Two gripper fingers on a robot each need a plate that carries the soft pad and spreads the grip over the part.

Datum is on the centre line of the finger's gripping face, 32 mm from its tip. The finger is aluminium, 12 mm wide, and its flat face runs 32 mm from the datum to the tip and 34.8 mm the other way, where the finger steps forward. On its centre line it has two M3 threads, 18 mm each way. A rubber pad 1.5 mm thick is glued over the whole front of your part, so that face must be flat.

The gripper presses with up to 200 N and lifts 3 kg. It takes blanks by their ends, which are 60 mm wide and 20 mm high. A blank stands 14 mm out of its tray, the top 2 mm of that chamfered, and the fingers' tips stop 1.5 mm above the tray. Neighbouring blanks lie 26 mm apart end to end. The finger's tip takes 8.5 mm of that gap, and we want about 10 mm left for opening. Blanks are oily and wet. Customers replace worn jaws themselves. We need 200 a year.

The gap settles the thickness. With 8.5 mm of finger and 1.5 mm of rubber, a 5 mm plate makes 15 mm in all and leaves 11 of the 26 for opening.

The plate is 24 x 64 mm with 3 mm corners. It runs to the finger's tip and uses all but 3 mm of the flat face, and its width is twice the finger's, so a blank doesn't tip about a narrow edge. It stands out 6 mm on each side. Only the last 10 mm or so, at the tip, meets a blank in the tray. The pressure there is 200 / (24 x 10) = 0.83 MPa, and the overhang bends with (0.83 x 6² / 2) / (5² / 6) = 3.6 MPa, which is little for aluminium.

6061 sheet is light and stiff enough. The plate is laser-cut, tumbled to take off the burr, countersunk and anodised against coolant. The two M3 holes, 36 mm apart, are countersunk so that the heads lie flush with the face and the pad can be glued flat over them. A worn jaw is replaced together with its pad: peel the rubber, undo two screws.

The model, in FreeCAD:

```python
"""Jaw."""

import FreeCAD as App
import Part
from FreeCAD import Vector

CLEARANCE = {3: 3.4, 4: 4.5, 5: 5.5, 6: 6.6, 8: 9, 10: 11}
JAW_T = 5
JAW_W, JAW_L, JAW_HOLES = 24, 64, 36


def countersunk(size, depth):
    """For an ISO 10642 head."""
    head_r, hole_r = 1.12 * size, CLEARANCE[size] / 2
    head_depth = head_r - hole_r
    head = Part.makeCone(hole_r, head_r, head_depth, Vector(0, 0, -head_depth))
    hole = Part.makeCylinder(hole_r, depth - head_depth, Vector(0, 0, -depth))
    return head.fuse(hole)


JAW_SPOTS = [Vector(0, side * JAW_HOLES / 2, 0) for side in (-1, 1)]


def make_jaw():
    jaw = Part.makeBox(JAW_W, JAW_L, JAW_T, Vector(-JAW_W / 2, -JAW_L / 2, 0))
    corners = [e for e in jaw.Edges if e.BoundBox.ZLength > JAW_T / 2]
    jaw = jaw.makeFillet(3, corners)
    screw = countersunk(3, JAW_T)
    for spot in JAW_SPOTS:
        jaw = jaw.cut(screw.translated(spot + Vector(0, 0, JAW_T)))
    return jaw


result = make_jaw()
Part.show(result)
```
